Needed: 480,000 fins a year for the shallower of two fin stacks on a server's processor cooler, 24 in each cooler.

Datum: the processor's centre, with x along the air, in mm.

- Four upright heat pipes, 6 mm thick, pass at (36.5, ±13) and (42.5, ±25). Heat must flow from them into the fin, and the joint has to be made after the stack is on the pipes. They may not exceed 250 °C. At the uppermost of the 24 fins, the pipes at (36.5, 13) and (42.5, -25) have already narrowed to their filling tips, so only the other two are soldered there.
- The next fin lies 2.10 mm higher, with end edges at y = -45 and y = 50, from x = 21 to 48. The fins must hold one another at this pitch, with no loose parts.
- Air flows along x and must not leak out at those two ends.
- A driver up to 9 mm thick reaches down at (37.5, ±37.5).
- An optional fan blows at the edge at x = 21. Its bracket needs notches there, 7.5 wide and 1.5 deep, at y = ±30.75.

At nearly half a million a year, a progressive die pays, with a sizing die after it. The strip is aluminium 1050-H14, 0.4 mm thick: it conducts well and is soft enough to draw and fold. Nickel plating lets solder wet it.

Each pipe gets a collar 1 mm high, with 0.1 mm all round for solder. A lobe cut through the collar, 2.5 mm wide, lets a needle reach down along the pipe and lay paste on it.

A collar that short can't set a pitch of 2.10 mm. Flanges at both ends do, and they all but shut the ends of the air gap as well. Each flange has two noses, 3 mm wide, which pass windows in the next fin and are folded over its plate. About 2 mm² of each window stays open above the nose, and the flanges stop 1.5 mm short of the corners, so a little air still leaks out. To stop it, a strip of aluminium foil tape, 27 mm wide, must go over each end of the stack after soldering.

The driver holes are 11 mm, and the fan edge is hollowed to give the blades room. A recess in the outer edge cuts the collar at (42.5, 25) in half, which costs half of that seam.

The part in FreeCAD (millimetres):

```python
"""Small fin."""

import FreeCAD as App
import Part
from FreeCAD import Vector
from math import atan2, degrees, pi, sin, sqrt, tan

SOCKET_PITCH = 75
INNER_LEG, OUTER_LEG = (36.5, 13), (42.5, 25)
PIPE_D = 6
FIN_T, BEND_R = 0.4, 0.4
STACK_H = 54.5
FOLD = FIN_T + BEND_R  # a flange stands so far outside the flat plate
SEAT = 0.1  # and reaches so far up the bend of the next fin, on which it bears
SMALL_COUNT = 26
SMALL_PITCH = STACK_H / SMALL_COUNT
INNER, NEAR = 21, -45  # beside the fan gap, and at the near end
NOTCH_FROM, NOTCH_TO, NOTCH_DEPTH = 27, 34.5, 1.5  # for the fan bracket
HOLLOW_APEX, HOLLOW_R = 5.3, 130  # room for the fan's blades
SMALL_OUT, SMALL_FAR = 48, 50
RECESS_X, RECESS_Y = 42.5, (1, 4.5, 29, 33.5)  # the small stack's recess, which halves one collar
EDGE_R, NICK_R, SLOPE_R, FLANGE_R = 1, 0.3, 3, 0.5
INSET = 1.5
TOOL_D = 11  # lets a driver down to the socket's screws
LOBE_W, LOBE_REACH = 2.5, 4.7  # the lobe breaks through each collar, so that its bead of solder paste lies on the pipe
SOLDER = 0.1  # between pipe and collar
COLLAR_D, COLLAR_R = PIPE_D + 2 * SOLDER, 0.2
COLLAR_H = 1
NOSE_W, NOSE_TIP, HOOK, LOCK_PLAY = 3, 1.2, 0.7, 0.1
NOSE_R = FIN_T - SEAT
NOSE_SHOULDER = SEAT + pi / 2 * (NOSE_R + FIN_T / 2)
SMALL_LOCKS = (25, 43.5)
LEGS = [(x, j * y) for x, y in (INNER_LEG, OUTER_LEG) for j in (-1, 1)]
TOOL_HOLES = [(SOCKET_PITCH / 2, j * SOCKET_PITCH / 2) for j in (-1, 1)]
NOTCH = [(INNER, NOTCH_TO, NICK_R), (INNER + NOTCH_DEPTH, NOTCH_TO, NICK_R), (INNER + NOTCH_DEPTH, NOTCH_FROM, NICK_R), (INNER, NOTCH_FROM, NICK_R)]
FAN_EDGE = [*NOTCH, (INNER + HOLLOW_APEX, 0, HOLLOW_R), *[(x, -y, r) for x, y, r in NOTCH[::-1]]]
RECESS = [(SMALL_OUT, RECESS_Y[0], SLOPE_R), (RECESS_X, RECESS_Y[1], SLOPE_R), (RECESS_X, RECESS_Y[2], NICK_R), (SMALL_OUT, RECESS_Y[3], EDGE_R)]
SMALL_OUTLINE = [(INNER, NEAR, EDGE_R), (SMALL_OUT, NEAR, EDGE_R), *RECESS, (SMALL_OUT, SMALL_FAR, EDGE_R), (INNER, SMALL_FAR, EDGE_R), *FAN_EDGE]
SMALL_FLANGES = [
    ((INNER + INSET, NEAR), (SMALL_OUT - INSET, NEAR), SMALL_LOCKS),
    ((SMALL_OUT - INSET, SMALL_FAR), (INNER + INSET, SMALL_FAR), SMALL_LOCKS)]


def gable(play):
    """Corners of a nose before it is folded; with play, of its window."""
    half, tip, shoulder = NOSE_W / 2 + play, NOSE_TIP / 2 + play, NOSE_SHOULDER + play
    return [(-half, 0), (half, 0), (half, shoulder), (tip, shoulder + HOOK), (-tip, shoulder + HOOK), (-half, shoulder)]


def along(start, end, locks):
    """A flange's own frame (x along the edge, y into the plate), its length, and its locks from the start."""
    way = Vector(*end, 0) - Vector(*start, 0)
    turn = App.Rotation(Vector(0, 0, 1), degrees(atan2(way.y, way.x)))
    place = App.Placement(Vector(*start, 0), turn)
    return place, way.Length, [abs(x - start[0]) for x in locks]


def arc(start, middle, end):
    return Part.Arc(start, middle, end).toShape()


def polygon(points):
    return Part.Face(Part.makePolygon([*points, points[0]]))


def rounded(corners):
    points = [Vector(x, y, 0) for x, y, r in corners]
    arcs = []
    for i, (x, y, r) in enumerate(corners):
        corner = points[i]
        back = (points[i - 1] - corner).normalize()
        ahead = (points[(i + 1) % len(points)] - corner).normalize()
        half = back.getAngle(ahead) / 2
        inward = (back + ahead).normalize()
        reach = r / tan(half)
        arcs.append((corner + back * reach, corner + inward * (r / sin(half) - r), corner + ahead * reach))
    edges = []
    for i, bend in enumerate(arcs):
        edges.append(arc(*bend))
        edges.append(Part.makeLine(bend[2], arcs[(i + 1) % len(arcs)][0]))
    return Part.Face(Part.Wire(edges))


def make_flange(length, locks, pitch):
    """A flange that sets the pitch, with a window and a nose at each lock."""
    top = pitch + SEAT
    mid = sqrt(0.5)
    profile = Part.Wire([
        arc(Vector(0, 0, 0), Vector(0, -FOLD * mid, FOLD - FOLD * mid), Vector(0, -FOLD, FOLD)),
        Part.makeLine(Vector(0, -FOLD, FOLD), Vector(0, -FOLD, top)),
        Part.makeLine(Vector(0, -FOLD, top), Vector(0, -BEND_R, top)),
        Part.makeLine(Vector(0, -BEND_R, top), Vector(0, -BEND_R, FOLD)),
        arc(Vector(0, -BEND_R, FOLD), Vector(0, -BEND_R * mid, FOLD - BEND_R * mid), Vector(0, 0, FIN_T)),
        Part.makeLine(Vector(0, 0, FIN_T), Vector(0, 0, 0)),
    ])
    flange = Part.Face(profile).extrude(Vector(length, 0, 0))
    ends = [e for e in flange.Edges if e.BoundBox.ZMin > top - 1e-3 and e.BoundBox.XLength < 1e-3]
    flange = flange.makeFillet(FLANGE_R, ends)

    nose_y, outer_r = NOSE_R - BEND_R, NOSE_R + FIN_T
    for x in locks:
        window = polygon([Vector(x + u, 0, v) for u, v in gable(LOCK_PLAY)]).extrude(Vector(0, -FOLD, 0))
        side = x - NOSE_W / 2
        profile = Part.Wire([
            arc(
                Vector(side, -FOLD, top),
                Vector(side, nose_y - outer_r * mid, top + outer_r * mid),
                Vector(side, nose_y, top + outer_r)),
            Part.makeLine(Vector(side, nose_y, top + outer_r), Vector(side, nose_y, top + NOSE_R)),
            arc(
                Vector(side, nose_y, top + NOSE_R),
                Vector(side, nose_y - NOSE_R * mid, top + NOSE_R * mid),
                Vector(side, -BEND_R, top)),
            Part.makeLine(Vector(side, -BEND_R, top), Vector(side, -FOLD, top)),
        ])
        bend = Part.Face(profile).extrude(Vector(NOSE_W, 0, 0))
        hook = polygon(
            [Vector(x + u, nose_y - NOSE_SHOULDER + v, pitch + FIN_T) for u, v in gable(0)[2:]]
        ).extrude(Vector(0, 0, FIN_T))
        flange = flange.cut(window).fuse(bend).fuse(hook)
    return flange


def make_collar(x, y, height):
    """A collar with its flared foot, whose seam lies where the lobe breaks through."""
    bore_r = COLLAR_D / 2
    outer_r, foot_r = bore_r + FIN_T, bore_r + FIN_T + COLLAR_R
    flare = COLLAR_R + FIN_T
    top = FIN_T + height
    mid = sqrt(0.5)
    profile = Part.Wire([
        arc(Vector(0, foot_r, 0), Vector(0, foot_r - flare * mid, flare - flare * mid), Vector(0, bore_r, flare)),
        Part.makeLine(Vector(0, bore_r, flare), Vector(0, bore_r, top)),
        Part.makeLine(Vector(0, bore_r, top), Vector(0, outer_r, top)),
        Part.makeLine(Vector(0, outer_r, top), Vector(0, outer_r, flare)),
        arc(Vector(0, outer_r, flare), Vector(0, foot_r - COLLAR_R * mid, flare - COLLAR_R * mid), Vector(0, foot_r, FIN_T)),
        Part.makeLine(Vector(0, foot_r, FIN_T), Vector(0, foot_r, 0)),
    ])
    collar = Part.Face(profile).revolve(Vector(0, 0, 0), Vector(0, 0, 1), 360)
    return collar.translated(Vector(x, y, 0))


def make_lobe(x, y, height):
    """A slot from the middle of a leg through its collar."""
    half, end = LOBE_W / 2, y + LOBE_REACH
    profile = Part.Wire([
        Part.makeLine(Vector(x - half, y, 0), Vector(x + half, y, 0)),
        Part.makeLine(Vector(x + half, y, 0), Vector(x + half, end, 0)),
        arc(Vector(x + half, end, 0), Vector(x, end + half, 0), Vector(x - half, end, 0)),
        Part.makeLine(Vector(x - half, end, 0), Vector(x - half, y, 0)),
    ])
    return Part.Face(profile).extrude(Vector(0, 0, height))


def make_plate(outline, height):
    """A fin's plate: a collar is drawn round each leg, then the outline and the lobes are cut through the collars."""
    shape = rounded(outline)
    foot_r = COLLAR_D / 2 + FIN_T + COLLAR_R
    plate = shape.extrude(Vector(0, 0, FIN_T))
    for x, y in LEGS:
        plate = plate.cut(Part.makeCylinder(foot_r, FIN_T, Vector(x, y, 0)))
    plate = plate.multiFuse([make_collar(x, y, height) for x, y in LEGS])

    for x, y in LEGS:
        plate = plate.cut(make_lobe(x, y, FIN_T + height))
    for x, y in TOOL_HOLES:
        plate = plate.cut(Part.makeCylinder(TOOL_D / 2, FIN_T + height, Vector(x, y, 0)))
    return plate.common(shape.extrude(Vector(0, 0, FIN_T + height)))


def make_fin(outline, flanges, pitch):
    fin = make_plate(outline, COLLAR_H)
    for flange in flanges:
        place, length, locks = along(*flange)
        folded = make_flange(length, locks, pitch)
        folded.Placement = place
        fin = fin.fuse(folded)
    return fin.removeSplitter()


result = make_fin(SMALL_OUTLINE, SMALL_FLANGES, SMALL_PITCH)
Part.show(result)
```
